The rollers of a manipulator's saddle sit in two shallow boxes, open at the ends. This piece edges one open end and holds one end of the front cover. Measure x out from the saddle plate and y from the shelf's inner face, in mm.

- It is joined to the saddle plate at x = 0 and to the shelf at y = 0. The shelf is 189 deep.
- The cover lies at x = 189, and its M6 screws enter along x at y = 45 and 145.
- The box ends at y = 180.
- A roller bracket passes through the box's end: it reaches to x = 160 between y = 143 and 178, and the ends of its shafts, with their nuts, to y = 110.
- Load: a 10 kg cover on two such pieces, and knocks.
- 160 a year.

A full end plate would block the roller bracket, so the piece is an L. A 25 mm bar runs along the shelf, and a 27 mm post stands behind the cover. The opening between post and saddle plate is 162 mm deep, which clears the 160 mm bracket by 2 mm and leaves its nuts within reach of a spanner.

The cover's screws go into the edge of the plate, and that sets the thickness: 15 mm leaves 4.5 mm of steel on each side of an M6 thread. The threads are 14 mm deep and their drilled holes 17 mm, which still ends inside the 27 mm post.

The inner corner has a 12 mm radius. S235 plate is cut to outline, the two holes are drilled and tapped in a jig, and the piece is welded in place. The threads are masked when the saddle is painted.

The part in build123d (millimetres):

```python
"""Front frame."""

from build123d import *

PITCH = {3: 0.5, 4: 0.7, 5: 0.8, 6: 1, 8: 1.25, 10: 1.5, 12: 1.75, 16: 2, 20: 2.5}
TAP_DRILL = {3: 2.5, 4: 3.3, 5: 4.2, 6: 5, 8: 6.8, 10: 8.5, 12: 10.2, 16: 14, 20: 17.5}
FRAME_THREAD = 14
SADDLE_HALF_H = 375
BOX_IN = 180
BOX_FRONT = -425
PLATE_T = 25
PLATE_BACK = -205
PLATE_FRONT = PLATE_BACK - PLATE_T
SHELF_T = 15
COVER_T = 6
FRAME_T = 15
FRAME_POST = 27
FRAME_BAR = 25
SHELF_D = PLATE_FRONT - BOX_FRONT - COVER_T
COVER_SCREWS_Z = (215, 315)
X, Y, Z = Vector(1, 0, 0), Vector(0, 1, 0), Vector(0, 0, 1)
DOWN = (Align.CENTER, Align.CENTER, Align.MAX)


def at(x=0, y=0, z=0, up=Z, right=None):
    """A place with its own z along up and its own x along right."""
    return Location(Plane((x, y, z), right or (Y if abs(up.X) > 0.9 else X), up))


def drilled(diameter, depth):
    Cylinder(diameter / 2, depth, align=DOWN, mode=Mode.SUBTRACT)


def tapped(size, depth):
    """A blind thread, drilled three pitches deeper."""
    drilled(size, depth)
    drilled(TAP_DRILL[size], depth + 3 * PITCH[size])


def outline(*points):
    """A polygon, whichever way round its corners are listed."""
    area = sum(a[0] * b[1] - b[0] * a[1] for a, b in zip(points, points[1:] + points[:1]))
    Polygon(*(points if area > 0 else points[::-1]), align=None)


depth = SHELF_D
screws = True

height = SADDLE_HALF_H - SHELF_T - BOX_IN
with BuildPart() as frame:
    with BuildSketch(Plane.XY.offset(-FRAME_T / 2)) as shape:
        outline((0, 0), (depth, 0), (depth, height), (depth - FRAME_POST, height), (depth - FRAME_POST, FRAME_BAR), (0, FRAME_BAR))
        fillet(shape.vertices().sort_by_distance((depth - FRAME_POST, FRAME_BAR, 0))[0], 12)
    extrude(amount=FRAME_T)
    if screws:
        with Locations(*[at(depth, SADDLE_HALF_H - SHELF_T - z, 0, X) for z in COVER_SCREWS_Z]):
            tapped(6, FRAME_THREAD)

result = frame.part
```
